Plastic wear pads lie round the T-head of a slider that runs in a slotted rail. Close one end of it, so the pads cannot creep out, and bring in grease there.

From the slider's front face and the rail's mid-height: the rail's mouth is 22 mm high between 20 and 34 mm back, and the slot behind it is 54 mm high and reaches to 61 mm. The pads fill the slot to within 0.5 mm. The slider's foot is 15 mm thick, from 15 mm up to 40 mm down. Its front is bare for 40 mm from the end, less 10 mm for a weld, and has an M12 thread 15 mm from the end and 20 mm down. A 5 mm grease way opens in the slider's end, 47.5 mm back at mid-height. Along the rail 30 mm is free. The M8 x 1 nipple must be reachable from the front. The pads drag with under 0.5 kN. 1,200 a year, washed and muddy.

The end plate is 14 mm thick and follows the slot's shape with clearance, so it does not rub while the pads are sound. Its head is 50 mm high in the 54 mm slot, 4 mm behind the lips and 2 mm off the back wall. It covers more than half of the pads' ends, which keeps them in. The neck is 16 mm in the 22 mm mouth.

A leg 12 mm thick and 30 mm long lies on the bare front of the slider's foot, stopping short of the weld. One M12 screw through it holds everything. The hole is 13.5 mm, which lets the plate be centred in the slot before tightening.

The nipple's thread is in the front face. A 7 mm bore runs back from it through the neck as far as the slider's grease way, and a short 5 mm hole joins the two.

I mill it from S355 flat bar and zinc plate it. The 6.5 mm inside corners suit one ordinary cutter.

The part in FreeCAD (millimetres):

```python
"""Near keeper."""

import FreeCAD as App
import Part
from FreeCAD import Vector

M8_FINE = (8, 1, 7)
FORK_W = 120
HOOK_FILLET = 8  # leg of the weld round each slider's foot
WELD_ROOM = HOOK_FILLET + 2
RAIL_X = 20
LIP = 14
SLOT_D = 27
SLOT_H = 54
CARRIER_T = 15
SLIDER_L, FOOT_UP, FOOT_DOWN = 200, 15, 40
TEE_SEAT = 6
TEE_FRONT, TEE_BACK = RAIL_X + LIP + TEE_SEAT, RAIL_X + LIP + SLOT_D - TEE_SEAT
KEEPER_T, KEEPER_LEG, KEEPER_LEG_T, KEEPER_EDGE_R = 14, (SLIDER_L - FORK_W) / 2 - WELD_ROOM, 12, 4
KEEPER_NECK, KEEPER_GAP, KEEPER_LIP_GAP, KEEPER_R = 16, 2, 4, 6.5
KEEPER_SCREW_Y = 15
KEEPER_SCREW_Z = -20
KEEPER_HOLE = 13.5
NIPPLE_TAP = 8
GREASE_D = 5
BRANCH_D = 4
GREASE_X = (TEE_FRONT + TEE_BACK) / 2


def drilled(origin, direction, d, depth):
    """A blind hole with the drill's point, from origin along a direction in the XY plane."""
    bore = Part.makeCylinder(d / 2, depth, origin, direction)
    point = Part.makeCone(d / 2, 0, 0.3 * d, origin + direction * depth, direction)
    return bore.fuse(point)


def tee_outline(front, neck, tee_front, tee_back, tee):
    """Foot, neck and T-head in x and z, anticlockwise."""
    roots = [(CARRIER_T, -neck / 2), (tee_front, -neck / 2), (tee_front, neck / 2), (CARRIER_T, neck / 2)]
    head = [(tee_front, -tee / 2), (tee_back, -tee / 2), (tee_back, tee / 2), (tee_front, tee / 2)]
    return [(front, -FOOT_DOWN), (CARRIER_T, -FOOT_DOWN), *roots[:2], *head, *roots[2:], (CARRIER_T, FOOT_UP), (front, FOOT_UP)]


def edges_along_y(shape):
    return [e for e in shape.Edges if abs(e.tangentAt(e.FirstParameter).y) > 0.999]


KEEPER_OUTLINE = tee_outline(-KEEPER_LEG_T, KEEPER_NECK, RAIL_X + LIP + KEEPER_LIP_GAP,
                             RAIL_X + LIP + SLOT_D - KEEPER_GAP, SLOT_H - 2 * KEEPER_GAP)

# the leg that is screwed to the slider's foot
leg = Part.makeBox(KEEPER_LEG_T, KEEPER_LEG, FOOT_DOWN + FOOT_UP, Vector(-KEEPER_LEG_T, 0, -FOOT_DOWN))

points = [Vector(x, 0, z) for x, z in KEEPER_OUTLINE]
keeper = Part.Face(Part.makePolygon(points + points[:1])).extrude(Vector(0, -KEEPER_T, 0))
neck_edges = [e for e in edges_along_y(keeper) if abs(e.CenterOfMass.z) < KEEPER_NECK / 2 + 1]
keeper = keeper.makeFillet(KEEPER_R, neck_edges)
keeper = keeper.fuse(leg).removeSplitter()
front_edges = [e for e in edges_along_y(keeper) if e.CenterOfMass.x < -KEEPER_LEG_T + 0.01]
keeper = keeper.makeFillet(KEEPER_EDGE_R, front_edges)

screw_hole = Part.makeCylinder(
    KEEPER_HOLE / 2, KEEPER_LEG_T, Vector(-KEEPER_LEG_T, KEEPER_SCREW_Y, KEEPER_SCREW_Z), Vector(1, 0, 0)
)

# grease way into the slider
nipple = Vector(-KEEPER_LEG_T, -KEEPER_T / 2, 0)
tap = Part.makeCylinder(M8_FINE[0] / 2, NIPPLE_TAP, nipple, Vector(1, 0, 0))
grease_way = drilled(nipple, Vector(1, 0, 0), M8_FINE[2], KEEPER_LEG_T + GREASE_X + BRANCH_D)
branch = drilled(Vector(GREASE_X, 0, 0), Vector(0, -1, 0), GREASE_D, KEEPER_T / 2)

result = keeper.cut(screw_hole).cut(tap).cut(grease_way).cut(branch).removeSplitter()
Part.show(result)
```
